Wanted: the wiping part of a robot's clip-on mop, 60,000 a year. It is bonded under a flat plastic plate and goes to the sink with it.

Measure x from the plate's centre line and y back from the front edge of its flat underside.

- The flat is about 228 mm wide at its broadest. Its rear edge lies at y = 46.6 in two side lobes and curves in to y = 29.6 at the middle, where a fixed bar on the robot must stay free.
- The plate rides 3.7 mm above a hard floor. The part must touch the floor, but lift the robot as little as possible.
- Water drips through two 4 mm holes at x = 52 and -52, y = 24.7, 2 ml a minute in all. It should spread across the full width.
- A ramp ahead of the flat meets rugs first and must stay uncovered.

Two drip points have to wet a strip more than 200 mm wide, so the material must draw water sideways. Washable microfibre felt does that. It needs no hem, so a steel-rule die cuts it from the roll in one stroke.

I make it 4 mm thick. Under a plate 3.7 mm above the floor, it is pressed by 0.3 mm. That is enough to touch everywhere on a flat floor and takes little weight off the wheels.

The outline follows the plate and stays inside it: 219 mm wide and 46 mm deep at the lobes, 29 mm at the middle. The front edge starts 0.5 mm behind the ramp, so a rug edge higher than 3.7 mm meets plastic first. A lower one passes under the ramp and can peel the felt, so the glue must run right up to the front edge. The rear curve leaves the bar free. The front corners are rounded to nearly 6 mm, because sharp felt corners lift first. The pad has no holes, so the water soaks in from above. The glue must stay clear of the felt under the two drip holes, or it seals them.

CAD program (FreeCAD, mm):

```python
"""Mop pad. Washable microfibre felt, which spreads the water over its width.

The front edge of the plate's flat lies at y = 71.3 here, and z = 0 is the pad's underside."""

import math
import FreeCAD as App
import Part
from FreeCAD import Vector

PLAY = 0.3
MOP_FRONT = (108, 64)
MOP_CORNER = (72, 84, 34)
MOP_WAIST = 101
MOP_WAIST_R = 80
MOP_PAD_T = 4


def polar(radius, angle, about=(0, 0)):
    return Vector(about[0] + radius * math.cos(math.radians(angle)), about[1] + radius * math.sin(math.radians(angle)), 0)


def both(*points):
    """Each point, and its twin on the other side."""
    return [(s * p[0], *p[1:]) for p in points for s in (1, -1)]


def belt(*circles, inset=0):
    """A line drawn tight round circles (x, y, r), anticlockwise; a negative radius is an inside corner."""
    pairs = list(zip(circles, circles[1:] + circles[:1]))
    normals = [math.degrees(math.atan2(b[1] - a[1], b[0] - a[0]) - math.acos((a[2] - b[2]) / math.dist(a[:2], b[:2]))) for a, b in pairs]
    edges = []
    for k, (a, b) in enumerate(pairs):
        sweep = (normals[k] - normals[k - 1]) % 360 - (360 if a[2] < 0 else 0)
        start, middle, end = (polar(a[2] - inset, normals[k - 1] + sweep * t, a) for t in (0, 0.5, 1))
        edges.append(Part.Arc(start, middle, end).toShape())
        edges.append(Part.LineSegment(end, polar(b[2] - inset, normals[k], b)).toShape())
    return Part.Wire(edges)


def mop_outline(x, y, inset=0):
    """Its rear edge curves in, and leaves the skid bar free."""
    left, right = both(MOP_CORNER)
    return belt(*both((x, y + 6, 6))[::-1], left, (0, MOP_WAIST + MOP_WAIST_R, -MOP_WAIST_R), right, inset=inset)


outline = mop_outline(MOP_FRONT[0] - 4, MOP_FRONT[1] + 7.5, inset=PLAY)
pad = Part.Face(outline).extrude(Vector(0, 0, MOP_PAD_T))

result = pad
Part.show(result)
```
